These spacers hold the decks of a small service robot apart. Each robot has six, so 1,800 are needed a year.

Heights are from the floor; x and y from the robot's vertical axis.
- Four stand between a platform with its top at 216 mm and a plate with its underside at 263 mm, at x ±135, y ±105.
- Two stand between suspension blocks with tops at 165 mm and the platform's underside at 212 mm, at x ±140, y 0. These pass through 18 mm holes in a plastic cover.
- Both plates are 4 mm thick, with 6.6 mm holes for M6 × 16 screws.
- At the suspension blocks, the M6 stud of a rubber buffer comes up 10 mm past the block's top.
- Worst load: 310 N of compression, when one wheel bottoms under half the robot's weight.
- Indoor use; the joints are opened for repairs.

Both gaps are 47 mm, so one post serves all six places. It is turned from 16 mm aluminium bar, which leaves 1 mm all round in the cover's 18 mm holes.

Each end is tapped M6, with the hole 18 mm deep. An M6 × 16 screw through a 4 mm plate enters 12 mm, twice its diameter, which suits aluminium threads that are opened for repairs. The buffer's stud enters 10 mm. Between the two holes 11 mm of solid bar remains.

Load hardly matters: 310 N on the 173 mm² round the hole is 1.8 MPa. The diameter serves the end faces instead, which must stand square on the plates around a 6.6 mm hole. A 0.5 mm chamfer round each outer rim keeps burrs off those faces there. At a sharp mouth of a tapped hole, a burr from the tap could hold the post off its plate, so each mouth has a 90° countersink to 6.5 mm, which stays inside the 6.6 mm hole. The two ends are alike, so the post cannot be fitted upside down.

The model, in FreeCAD:

```python
"""Short post, about its own axis; z = 0 is its lower end, not the floor."""

import FreeCAD as App
import Part
from FreeCAD import Vector

WALL = 3
SLOT_TOP = 212
RING_Z = 270
PLATE_T = 4
POST_D = 16
POST_THREAD = 15
POST_SINK_D = 6.5  # inside the plates' 6.6 mm holes
PLATFORM_TOP = SLOT_TOP + PLATE_T
FRAME_TOP = RING_Z - WALL
FRAME_Z = FRAME_TOP - PLATE_T
SHORT_POST_L = FRAME_Z - PLATFORM_TOP


def disc(d, z0, z1):
    return Part.makeCylinder(d / 2, z1 - z0, Vector(0, 0, z0))


d = POST_D
length = SHORT_POST_L
thread = 6
depth = POST_THREAD + 3

rod = disc(d, 0, length)
rod = rod.makeChamfer(0.5, [e for e in rod.Edges if isinstance(e.Curve, Part.Circle)])
rod = rod.cut(disc(thread, 0, depth))
rod = rod.cut(disc(thread, length - depth, length))
rims = [e for e in rod.Edges if isinstance(e.Curve, Part.Circle)]
mouths = [
    e
    for e in rims
    if abs(e.Curve.Radius - thread / 2) < 1e-4
    and min(abs(e.Curve.Center.z), abs(e.Curve.Center.z - length)) < 1e-4
]
rod = rod.makeChamfer((POST_SINK_D - thread) / 2, mouths)  # 90° countersinks, against the tap's burr

result = rod
Part.show(result)
```
